The stiff outer half of a right thigh cuff needs padding on its inner face. It is worn against clothing during treadmill walking.

Datum: the hip joint; x is forward.

1. The shell's inside is an elliptic cone: 208 mm deep and 177 wide at 60 mm below the datum, 112 and 95 at 430 mm below. Three hollows on its outer side, 131, 171 and 211 mm down, break the cone. Each holds a steel plate and a screw head, 4 mm or more behind the cone's surface; cover them too.
2. The shell reaches from 95 to 355 mm below the datum. Its lower rim must not touch the leg.
3. Cover four flat nut heads, 12 mm across: x = 50, 187 down; x = 35, 287 down; x = -76, 215 down; x = -75, 257 down. Each carries a hook-and-loop coin.
4. Behind the thigh there is a gap between this shell and its partner. The partner's padding covers about half of it; cover the rest.
5. The thigh presses with 89 N at each stride.
6. Removable by hand for cleaning; 5 a year.

A cone unrolls flat, even an elliptic one. The padding can therefore be cut from 6 mm foam sheet and simply rolled into the shell, where it bridges the three hollows. It needs no moulding, which suits five a year.

The outline goes past the shell along the whole bottom, at the rear and at the upper front, and stops up to 10 mm short of its long edge at the front, between 200 and 250 mm down. At the middle of the bottom it hangs about 20 mm below the rim. But the rim climbs toward the front, and the two lower corners of OUTER_LINER_OUTLINE are set by the shell's own. At (74, -285) and (-124, -290) they would leave about 45 mm of the rim bare at the front, where the foam would be 28 mm short at the shell's corner, and about 4 mm short at the lower rear corner; the rim could then touch the leg. They lie at (118, -290) and (-124, -312), and the foam passes the whole lower rim by at least 5 mm. At the rear it runs past the shell's long edge into the gap, and stops about 4 mm short of the partner's padding, so the two do not ride over each other.

The foam has no holes. It covers all four nut heads, and the loop halves of the coins are stuck to its back, so it peels out by hand. The coins sit toward the front and rear, which holds both sides down. Corners are rounded to 18 mm so that they do not curl when the leg slides in.

The part in FreeCAD (millimetres):

```python
"""Outer liner right."""

import math

import FreeCAD as App
import Part
from FreeCAD import Vector

CUFF_R = 80
CUFF_TURN = math.tau * CUFF_R
CUFF_ROWS = [(-60, 16, -93, 104), (-430, -17, -76, 56)]  # y, centre x, centre z, half depth of the inside
CUFF_OVAL = 0.85  # width over depth
CUFF_LINER = 6
OUTER_LINER_OUTLINE = [(-124, -156), (-78, -146), (-40, -104), (6, -96), (58, -106), (106, -150), (100, -200), (118, -290), (62, -346), (0, -376), (-60, -352), (-124, -312)]  # it passes the shell's whole lower rim, corners too
LINER_CORNER = 18


def spline(points, periodic=False):
    """A smooth edge through these points, evenly parametrised."""
    count = len(points) + 1 if periodic else len(points)
    curve = Part.BSplineCurve()
    curve.interpolate(Points=points, PeriodicFlag=periodic, Parameters=[float(k) for k in range(count)])
    return curve.toShape()


def on_cuff(s, y, off=0):
    """The point of the cuff's elliptic cone at (s, y), off outside it, and the normal there."""
    sin, cos = math.sin(s / CUFF_R), math.cos(s / CUFF_R)
    top, foot = (Vector(x + half * sin, level, z + CUFF_OVAL * half * cos) for level, x, z, half in CUFF_ROWS)
    along = Vector(cos, 0, -CUFF_OVAL * sin)
    normal = along.cross(top - foot).normalize()
    return top + (foot - top) * ((y - top.y) / (foot.y - top.y)) + normal * off, normal


def cuff_core(off):
    """What the cuff's surface encloses, moved outward by off."""
    turn = [CUFF_TURN * (0.75 + k / 48) for k in range(48)]
    levels = (CUFF_ROWS[0][0] - off, CUFF_ROWS[1][0] + off)  # an inner core stands out of an outer one
    rims = []
    for y in levels:
        points = [on_cuff(s, y - off * on_cuff(s, y)[1].y, off)[0] for s in turn]
        rims.append(Part.Wire([spline(points, periodic=True)]))
    return Part.makeLoft(rims, True, True)


def laid_round(face, surface, core, off, thickness):
    """A sheet of that outline laid round a form; its edges stay square to it."""
    blank = core(off + thickness).cut(core(off)).Solids[0]
    walls = []
    for edge in face.Edges:
        steps = max(4, round(edge.Length / 4))
        first, last = edge.ParameterRange
        spots = [edge.valueAt(first + (last - first) * k / steps) for k in range(steps + 1)]
        rails = [spline([surface(p.x, p.y, level)[0] for p in spots]) for level in (off - 1, off + thickness + 1)]
        walls.append(Part.makeRuledSurface(*rails))
    pieces = blank.generalFuse([Part.Shell(walls)])[0].Solids
    center = face.CenterOfMass
    middle = surface(center.x, center.y, off + thickness / 2)[0]
    return next(piece for piece in pieces if piece.isInside(middle, 1e-6, False))


def rounded(corners, radius):
    """A face through these corners, each of them rounded."""
    points = [Vector(x, y, 0) for x, y in corners]
    arcs = []
    for k, corner in enumerate(points):
        back = (points[k - 1] - corner).normalize()
        ahead = (points[(k + 1) % len(points)] - corner).normalize()
        half = back.getAngle(ahead) / 2
        inward = (back + ahead).normalize()
        reach = radius / math.tan(half)
        start = corner + back * reach
        middle = corner + inward * (radius / math.sin(half) - radius)
        end = corner + ahead * reach
        arcs.append((start, middle, end))
    edges = []
    for k, (start, middle, end) in enumerate(arcs):
        edges.append(Part.Arc(start, middle, end).toShape())
        edges.append(Part.LineSegment(end, arcs[(k + 1) % len(arcs)][0]).toShape())
    return Part.Face(Part.Wire(edges))


def make_outer_liner_right():
    return laid_round(rounded(OUTER_LINER_OUTLINE, LINER_CORNER), on_cuff, cuff_core, -CUFF_LINER, CUFF_LINER)


result = make_outer_liner_right()
Part.show(result)
```
